This housing holds a window regulator's rope drum against the motor. Sizes are from the drum's axis, z from the mounting face.

- Motor: three 6 mm thread-forming screws at (31.5, 62), (31.5, -58) and (-47, -4).
- Drum: 37.8 mm across, from z 0.4 to 17.4, with an 11 mm bore in its upper 9 mm. The 1.5 mm rope must stay in its groove.
- Two ropes leave as tangents: one along -x at y 18.5, z 11; the other turned 51 degrees from it toward +y, off the drum's opposite side, at z 9.
- On each rope slides a sprung plunger, which must bottom here under 570 N. Stems are 9 and 8.4 mm; springs 21 and 12 mm across. The free springs could push them out 33 and 21 mm, and they must stay guided.
- Ropes arrive with everything threaded on.
- A 2.5 mm cable tie holds the drum until the motor is fitted.
- -40 to +85 °C, wet. 50,000 a year.

The housing takes rope thrust at two odd angles and holds screws, so I mould it in PA6 with 30% glass, with walls of about 2.5 mm.

A cup surrounds the drum with 0.9 to 1.1 mm to spare, too little for the rope to climb out. The drum turns on a central post, bored 6.5 mm for the tie. Ribs on the roof and a strut along the flange stiffen it. The bosses are 12.5 mm across, with 5 mm pilots 14 mm deep.

Each plunger has a barrel whose floor, slotted for the rope, takes the thrust. The first barrel runs on as a snout inside its spring, so the plunger is guided over 47 mm, more than the 33 mm it could jump. The second is guided over 23 mm, against 21. Slots open to the motor side let the threaded ropes be laid in sideways.

One slide in the mould cores the snout, along -x. The other barrel would need a second slide, so there the mould halves pass each other through two slits instead.

CAD program (FreeCAD, mm):

```python
"""Drum housing."""

from math import atan2, degrees, hypot, radians, tan

import FreeCAD as App
import Part
from FreeCAD import Vector

DRAFT, CORE_DRAFT, SHUT_OFF, ROOT_R = 1, 0.6, 3, 0.6
RUN_PLAY = 0.35
WALL = 2
ROPE_SLOT = 1.8
SKIN, FLANGE_Z, CUP_R, CUP_Z, RIB_TOP = 2.5, 9, 19.8, 18, 17
FLANGE = [(-73, 5), (-73, 47), (-56, 65), (36, 80), (40.5, 70), (40.5, -61), (31, -72), (-32, -22), (-50, -16)]
SLIT, STRUT = [(34.5, 52), (30.5, 13), (34.5, -47), (37, -47), (37, 52)], (37.2, 40, -58, 62)
BOSSES, BOSS_D, BOSS_TOP = [(31.5, 62), (31.5, -58), (-47, -4)], 12.5, 20
MOTOR_PILOT, PILOT_DEPTH = 5, 14  # for the motor's three 6 mm thread-forming screws
RING_D, RING_TOP, RING_RIBS, POST_D, POST_BORE = 30, 23.5, 8, 11, 6.5
CHANNEL_W, CHANNEL_Z, CHANNEL_FOOT = 3, 15.5, 4  # rope channels, open to the motor side
DRUM_R = 18.5
DRUM_Z = 0.4
DRUM_WEB = 8
TENSION = dict(heading=0, side=1, z=11, floor=66, mouth=75, snout=41, stem=9, spring=21)
LIFT = dict(heading=-51, side=-1, z=9, floor=60, mouth=85.5, snout=0, stem=8.4, spring=12)
LIFT_LIPS, LIFT_GAP = 68, 4.4  # from here two lips and a crown guide the lift plunger; the mould forms the lips through slits beside the crown
PLUNGER_PLAY = 0.4

ORIGIN, Z_AXIS = Vector(0, 0, 0), Vector(0, 0, 1)


def slope(run, angle=DRAFT):
    return abs(run) * tan(radians(angle))


def polygon(points):
    return Part.makePolygon(points + points[:1])


def plate(points):
    """A plate of the flange's thickness and height."""
    return Part.Face(polygon([Vector(x, y, FLANGE_Z) for x, y in points])).extrude(Vector(0, 0, SKIN))


def block(x0, x1, y0, y1, z0, z1, draft=DRAFT):
    """A block on a rectangle at z0, narrowing toward z1 (widening, if the draft is negative)."""
    x, y = (x0 + x1) / 2, (y0 + y1) / 2
    w, l, d = abs(x1 - x0) / 2, abs(y1 - y0) / 2, slope(z1 - z0, draft)
    wires = [
        polygon([Vector(x - a, y - b, z), Vector(x + a, y - b, z), Vector(x + a, y + b, z), Vector(x - a, y + b, z)])
        for a, b, z in ((w, l, z0), (w - d, l - d, z1))
    ]
    return Part.makeLoft(wires, True, True)


def turned(*points):
    """The solid of a half section (r, z)."""
    return Part.Face(polygon([Vector(r, 0, z) for r, z in points])).revolve(ORIGIN, Z_AXIS, 360)


def cone(d, z0, z1, draft=DRAFT):
    return Part.makeCone(d / 2, d / 2 - slope(z1 - z0, draft), abs(z1 - z0), Vector(0, 0, z0), Vector(0, 0, z1 - z0))


def rounded(body, radius=ROOT_R):
    """The body with its top edges rounded: a pocket's floor, or a rib's top."""
    z = max(v.Z for v in body.Vertexes)
    return body.makeFillet(radius, [e for e in body.Edges if all(abs(v.Z - z) < 1e-5 for v in e.Vertexes)])


def ring(r0, r1, z0, z1):
    lean = slope(z1 - z0)
    return rounded(turned((r0, z0), (r1, z0), (r1 - lean, z1), (r0 + lean, z1)))


def placed(body, placement):
    body.Placement = placement.multiply(body.Placement)
    return body


def entry(e):
    """Where a rope meets the drum: x outward along the rope, z up from the motor face."""
    turn = App.Placement(ORIGIN, App.Rotation(Z_AXIS, e["heading"] + 180))
    return turn.multiply(App.Placement(Vector(0, -e["side"] * DRUM_R, 0), App.Rotation()))


def entry_axis(e):
    """z outward along the rope."""
    return entry(e).multiply(App.Placement(Vector(0, 0, e["z"]), App.Rotation(Vector(0, 1, 0), 90)))


def socket_bore(e):
    r, tip = (e["stem"] + PLUNGER_PLAY) / 2, e["mouth"] + e["snout"] + 0.5
    profile = [(0, e["floor"] - 0.15), (r, e["floor"]), (r + slope(tip - e["floor"], CORE_DRAFT), tip), (0, tip + 1)]
    return placed(turned(*profile), entry_axis(e))


def socket(e):
    """A plunger's barrel; where it runs on as a snout, a collar seats the spring."""
    r, back, mouth, tip = (e["stem"] + PLUNGER_PLAY) / 2 + SKIN + 0.3, e["floor"] - 4, e["mouth"], e["mouth"] + e["snout"]
    collar = [(r, mouth - 4), (e["spring"] / 2, mouth - 3), (e["spring"] / 2, mouth - 0.03), (r, mouth), (r, tip - 1), (r - 1, tip)] if e["snout"] else [(r, mouth - 0.1)]
    return placed(turned((0, back - 0.5), (r - 1.5, back), (r, back + 1.5), *collar, (0, tip + 0.15)), entry_axis(e))


def lift_slits(z):
    """From the lift socket's axis to z, on either side of its roof's crown."""
    return [
        placed(block(LIFT_LIPS, LIFT["mouth"] + 1, way * LIFT_GAP / 2, way * (LIFT["stem"] / 2 + 0.6), LIFT["z"], z, -SHUT_OFF), entry(LIFT))
        for way in (1, -1)
    ]


top, roof, side, bore = FLANGE_Z + SKIN, CUP_Z + SKIN, CHANNEL_W / 2 + SKIN, LIFT["stem"] / 2 + 0.5

flange = plate(FLANGE)
housing = flange.makeFillet(5, [e for e in flange.Edges if e.BoundBox.ZLength > SKIN / 2])
housing = housing.cut(plate(SLIT))
housing = housing.fuse(rounded(cone(2 * (CUP_R + SKIN + 0.3), FLANGE_Z, roof), 3))
housing = housing.fuse(cone(2 * (CUP_R + SKIN + 0.3), FLANGE_Z, 0))
housing = housing.fuse(block(*STRUT, top, RIB_TOP))

for x, y in BOSSES:
    rib = block(CUP_R, hypot(x, y), -1, 1, top, RIB_TOP - 1).rotated(ORIGIN, Z_AXIS, degrees(atan2(y, x)))
    housing = housing.fuse(rib)
    for z in (BOSS_TOP, 0):
        housing = housing.fuse(cone(BOSS_D, FLANGE_Z, z).translated(Vector(x, y, 0)))
    housing = housing.cut(cone(MOTOR_PILOT + 0.2, 0, PILOT_DEPTH, CORE_DRAFT).translated(Vector(x, y, 0)))
    housing = housing.cut(cone(BOSS_D - 2 * SKIN, BOSS_TOP, PILOT_DEPTH + WALL).translated(Vector(x, y, 0)))

for e in (TENSION, LIFT):
    housing = housing.fuse(socket(e))
    for z in (CHANNEL_Z + WALL, CHANNEL_FOOT):
        housing = housing.fuse(placed(block(0, e["floor"] - 2, -side, side, FLANGE_Z, z), entry(e)))

for e in (TENSION, LIFT):
    slots = ((e["floor"] - 5, CHANNEL_W, CHANNEL_Z), (e["floor"] + 1, ROPE_SLOT + 0.4, e["z"] + 2.5), (e["mouth"] + e["snout"] + 1, ROPE_SLOT, e["z"] - 2))
    housing = housing.cut(socket_bore(e))
    for x, w, z in slots:
        housing = housing.cut(placed(block(-1, x, -w / 2, w / 2, z, -4, -DRAFT), entry(e)))

openings = ((LIFT["floor"], LIFT_LIPS + 0.4, bore), (LIFT_LIPS, LIFT["mouth"] + 1, LIFT_GAP / 2 + 0.1))
for lift_slit in lift_slits(roof):
    housing = housing.cut(lift_slit)
for x0, x1, y in openings:
    housing = housing.cut(placed(block(x0, x1, -y, y, LIFT["z"], 0, -SHUT_OFF), entry(LIFT)))

housing = housing.cut(rounded(cone(2 * CUP_R, CUP_Z, -1, -CORE_DRAFT)))
housing = housing.fuse(cone(POST_D - RUN_PLAY, CUP_Z, DRUM_Z + DRUM_WEB, CORE_DRAFT))
housing = housing.fuse(ring(RING_D / 2 - WALL, RING_D / 2, roof, RING_TOP))
housing = housing.fuse(cone(POST_D, roof, RING_TOP))
ring_rib = block(POST_D / 2 - 1, RING_D / 2 - 1, -0.8, 0.8, roof, RING_TOP)
for i in range(RING_RIBS):
    housing = housing.fuse(ring_rib.rotated(ORIGIN, Z_AXIS, i * 360 / RING_RIBS))
housing = housing.cut(cone(POST_BORE, DRUM_Z + DRUM_WEB, RING_TOP, -CORE_DRAFT))

result = housing.removeSplitter()
Part.show(result)
```
